- A 39 kg battery drawer pulls out 520 mm at the rear of a rover. This part keeps it from tipping; there is one on each side.
- Datum: the top edge of the steel side plate, and its inner face.
- The battery's top lies 7 mm below that edge, and its flank 26 mm in from the plate.
- The rear wall's opening for the battery ends 4 mm below the edge.
- Lengthwise there are 676 mm between a lip that holds the battery's front end and the rear wall.
- An electronics tray lies 15 mm above the edge.
- Load: from about 330 mm of travel the battery's front end lifts, with up to about 240 N per side at 520 mm.
- Dry, inside a welded and coated frame. 100 a year.

The lifting end travels with the drawer, so the hold-down has to be continuous. A 675 mm length of 40 × 4 mm flat bar in S235 does it, sawn to length and welded to the side plate. It has no holes or bends.

Its top is flush with the plate's edge. Its underside is then level with the opening in the rear wall, so the battery meets no step on its way out, and 3 mm of play remains above the pack.

At 40 mm wide, the bar reaches 14 mm over the battery. Taking the 240 N at its free edge and spread over 80 mm of length, the bending stress at the weld is 240 × 40 / 213 mm³ = 45 MPa, so 4 mm is enough. One millimetre is left at the front lip for welding tolerance.

CAD program (FreeCAD, mm):

```python
"""Hold-down rail. Runs over the battery, so that the drawer can't tip when it is drawn out.

The side plate's top edge is at z = 404, its inner face at x = 20 or -20, depending on the side; y runs to the rear.
"""

import FreeCAD as App
import Part
from FreeCAD import Vector

SHEET = 3
TUB_REAR = 684
BAY_ZS = (273, 400)
HOLD_DOWN = (40, 4)
KEEPER_LIP = 5

rail = Part.makeBox(
    HOLD_DOWN[0],
    TUB_REAR - SHEET - (KEEPER_LIP + 1),
    HOLD_DOWN[1],
    Vector(-HOLD_DOWN[0] / 2, KEEPER_LIP + 1, BAY_ZS[1]),
)

result = rail
Part.show(result)
```
